A window robot's fan has an impeller with nine backward-curved blades on a back plate, in PA6-GF30. This part closes the blades' free edges and forms the inlet eye. Sizes are in mm on the fan's axis; z rises from the inlet toward the back plate. The blades' edges run from z 38.8 at radius 16.9 to z 41.0 at radius 29.9. Each edge bears a tongue 0.45 high and about 1.15 thick, from radius 18 to 28.5; the first follows an arc through x, y (12, 0), (18.5, -10) and (16.5, -26). Nearer the axis the blades step down to z 37.6, with their outer corner at radius 15.5 to 15.6. A fixed inlet collar, 30 across, rises from a floor at z 35 to z 36.8; this part runs round it without touching. Speed is 24,000 rpm. The finished rotor is balanced in two planes by taking material off. 60,000 a year.

At a radius of 29.9 mm the rim runs at 75 m/s. A free ring of glass-filled nylon at that speed bears 1,360 x 75² = 7.7 MPa, which is low for it. I mould the part in the blades' own nylon, so that the two can be welded by ultrasound.

The plate is a shallow cone 1.3 mm thick that follows the blades' edges. Nine curved grooves take the tongues. As moulded they are 0.2 mm narrower than the tongues, so the weld melts its way down a shear joint. The blades' inner steps fit the eye and centre the part before it is welded.

The eye is a short tube, 31.3 mm inside with a wall of 1.25 mm. It leaves about 0.65 mm round the inlet collar and 0.6 mm above the floor. Under the rim stands a ring 0.8 mm high at its outer edge and 0.45 mm at its inner one, where balancing nicks up to 0.45 mm deep can be cut right across without reaching the plate.

CAD program (CadQuery, mm):

```python
"""Impeller shroud, drawn as welded: its grooves are as wide as the blades' tongues.
For the mould, set welded to False: the grooves are then 0.2 narrower, a shear joint for the ultrasonic weld."""

import cadquery as cq

IMPELLER_R = 30.0
IMPELLER_Z = 45.0
BLADES = 9
EYE_R, EYE_Z, BLADE_Z = 15.6, 35.6, (38.8, 41.0)
TRIM_R = 27.8
TRIM_H = 0.8
BLADE_T, TENON_R, TENON_H, SHEAR_FIT = 1.3, (18.0, 28.5), 0.45, 0.2


def turned(profile):
    """A solid of revolution about z from (radius, z) corners."""
    return cq.Workplane("XZ").polyline(profile).close().revolve(360, (0, 0, 0), (0, 1, 0))


def blade(section, thick=BLADE_T):
    """A backward-curved blade, trimmed to that (radius, z) section."""
    return (
        cq.Workplane(cq.Plane(origin=(0, 0, IMPELLER_Z), xDir=(1, 0, 0), normal=(0, 0, -1)))
        .moveTo(12, 0)
        .threePointArc((18.5, 10), (16.5, 26))
        .offset2D(thick / 2)
        .extrude(IMPELLER_Z - BLADE_Z[0] + 1.2, taper=0.8)
        .intersect(turned(section))
    )


def tenon():
    """The (radius, z) corners of the tongue on each blade's edge, which is welded into a groove of the shroud."""
    (r0, r1), (z0, z1) = TENON_R, BLADE_Z
    edge = lambda r: z0 + (z1 - z0) * (r - EYE_R - 1.3) / (IMPELLER_R - EYE_R - 1.4)
    return [(r0, edge(r0)), (r0 + 0.1, edge(r0) - TENON_H), (r1 - 0.1, edge(r1) - TENON_H), (r1, edge(r1))]


welded = True

rim, under = IMPELLER_R - 0.1, BLADE_Z[1] - 1.3
part = turned([
    (EYE_R + 0.05, EYE_Z), (EYE_R + 1.3, EYE_Z), (EYE_R + 1.4, BLADE_Z[0] - 1.3),
    (TRIM_R, under - 0.35), (TRIM_R + 0.3, under - TRIM_H), (rim - 0.05, under - TRIM_H), (rim, under),
    (rim, BLADE_Z[1]), (EYE_R + 1.3, BLADE_Z[0]), (EYE_R, BLADE_Z[0]),
])

tongue = blade(
    [*tenon(), (TENON_R[1], IMPELLER_Z - 1), (TENON_R[0], IMPELLER_Z - 1)],
    BLADE_T if welded else BLADE_T - SHEAR_FIT,
)
for i in range(BLADES):
    part = part.cut(tongue.rotate((0, 0, 0), (0, 0, 1), i * 360 / BLADES))

result = part
```
